- One of two contact faces under a robot, through which a dock charges it at 5 V and up to 1.6 A.
- It sits on the underside of a circuit board, 8.7 mm above the surface the robot stands on.
- Datum: the board's centre line, and the cross line where the dock's contacts aim.
- The two sprung contacts touch 3.1 mm left and right of the centre line. They stand 9 mm high when free.
- The robot may stop 3 mm off fore and aft, and 1.5 mm sideways.
- Room on the board: 6.1 mm to each side, 8 mm ahead of the cross line and 5.1 mm behind it.
- Wiped at every docking, in dusty room air.
- 120,000 a year, two per robot.

Bare copper on the board would press the contacts down by only 0.3 mm and would wear. A pad 0.5 mm thick raises that to 0.8 mm and gives solid metal to wipe on. It is blanked from brass strip, which solders well, and barrel plated with gold over nickel, so that contact stays good at 5 V without tarnish.

The stopping errors set the size. At 9 mm long, a contact that is 3 mm off still lands 1.5 mm inside the end. At 4.6 mm wide, one that is 1.5 mm off lands 0.8 mm inside the edge. Two pads centred 6.2 mm apart leave a gap of 1.6 mm between them.

The corners have a radius of 1 mm. The outline is alike both ways round, so the pad can't be soldered on wrongly turned. But blanking leaves a burr round one face, and either face may end up toward the contacts, which ride over the pad's edge at every docking. So the blanks are tumbled smooth before they are plated.

The model, in CadQuery:

```python
"""Charging pad, drawn about its own centre, which lies on the cross line, 3.1 mm left or right of the board's centre line.

x runs across the robot, y fore and aft. The contacts wipe the face at z = 0; the face at z = PAD_T is soldered to the board.
"""

import cadquery as cq

PAD_W = 4.6
PAD_L = 9
PAD_T = 0.5
PAD_R = 1

result = cq.Workplane("XY").rect(PAD_W, PAD_L).extrude(PAD_T).edges("|Z").fillet(PAD_R)
```
